Design the insulating body of a suspension disc that hangs under 70 kN, with 11 kV across it. Heights count from its flat back, where a ring of 64 by 72 mm supports the cap. Above that, its head is cemented into a cap whose narrowest bore is 60 mm and whose roof is at 57 mm. From below, a pin with a 16.5 mm shank and a conical end 25 mm across is cemented into it; the pin's tip reaches 41.8 mm, under an 18 mm pad 2 mm thick. Mortar needs 2 mm or more everywhere, and its lower surface is at -10 mm. The disc is 255 mm across, with 306 to 334 mm of surface path from cap to pin, and must not puncture below 130 kV. The next cap's top is at -54 mm. It lives in rain and frost, a break must show from the ground, and 1,000,000 are made yearly.

A break that shows from the ground calls for toughened glass, which shatters whole. Soda-lime glass is pressed in a split mould and toughened afterwards, so nothing can be cut later and walls must stay even.

The head is a closed cup with an 11 mm crown. Four shallow grooves key the cap's mortar and leave 10.4 mm of glass to the 31 mm bore: 12.5 kV/mm at 130 kV. The bore is drawn plain; the press core must add a screw form to key the pin's mortar.

A flat disc gives only about 235 mm of surface path, so two ribs hang below, to -33 and -42 mm, and bring it to about 315 mm. They taper 3.5 degrees a side to leave the plunger, with round tips and 5 mm root blends. A collar down to -18 mm surrounds the mortar's surface. The hot shell stands on 108 pips, 0.3 mm high, on the taller rib.

The model, in build123d:

```python
"""Glass shell."""

from math import radians, tan
from build123d import *

DISC_R, RIM_W, RIM_Z, TROUGH_Z = 127.5, 9, -32, -23
RIBS = [(87.5, -42, -14.5, -13), (58, -33, -10.5, -10)]  # radius, tip, outer root, inner root
DISC_BACK = [(60, 0, 200), (102, -7, 100), (DISC_R, -19.5, 12)]
RIB_TIP, RIB_DRAFT, ROOT_BLEND = 6, 3.5, 5
PIPS, PIP_R = 108, 2  # on the tallest rib's crest: the hot shell stands on them
PIP_H = 0.3
COLLAR_R, COLLAR_Z, BORE_R = 24, -18, 15.5
BORE_TOP = 43
HEAD_R, HEAD_TOP = 27.5, 54
GROOVES, GROOVE_Z, GROOVE_PITCH, GROOVE_DEPTH = 4, 9, 7, 2
PIN_CEMENT_Z = -10


def rib(r, tip, outer, inner):
    """The corners of a tapered rib, from outside to inside."""
    half, slope = RIB_TIP / 2, tan(radians(RIB_DRAFT))
    return [(r + half + slope * (outer - tip), outer, ROOT_BLEND), (r + half, tip, half),
            (r - half, tip, half), (r - half - slope * (inner - tip), inner, ROOT_BLEND)]


HEAD_KEYS = [(HEAD_R - k % 2 * GROOVE_DEPTH, GROOVE_Z + k * GROOVE_PITCH / 2, 2.5) for k in range(2 * GROOVES, -1, -1)]
SHELL_BACK = [(0, HEAD_TOP, 0), (HEAD_R - 1, HEAD_TOP, 14), *HEAD_KEYS, (HEAD_R - GROOVE_DEPTH, 0, 3),
              *DISC_BACK, (DISC_R, RIM_Z, 4)]
SHELL_FACE = [(DISC_R - RIM_W, RIM_Z, 4), (DISC_R - RIM_W - 2, TROUGH_Z, ROOT_BLEND), *rib(*RIBS[0]), *rib(*RIBS[1]),
              (COLLAR_R + 5, RIBS[1][3], ROOT_BLEND), (COLLAR_R, COLLAR_Z, 6), (BORE_R + 0.5, COLLAR_Z, 2),
              (BORE_R, PIN_CEMENT_Z, 0), (BORE_R, BORE_TOP, ROOT_BLEND), (0, BORE_TOP, 0)]


def section(corners):
    """A closed half section through blended corners."""
    with BuildSketch() as sketch:
        with BuildLine():
            FilletPolyline([c[:2] for c in corners], radius=[c[2] for c in corners], close=True)
        make_face()
    return sketch.sketch


with BuildPart() as shell:
    with BuildSketch(Plane.XZ):
        add(section(SHELL_BACK + SHELL_FACE))
    revolve(axis=Axis.Z)
    radius, crest = RIBS[0][:2]
    with Locations((0, 0, crest - PIP_H + PIP_R)), PolarLocations(radius, PIPS):
        Sphere(PIP_R, rotation=(0, -90, 0))

result = shell.part
```
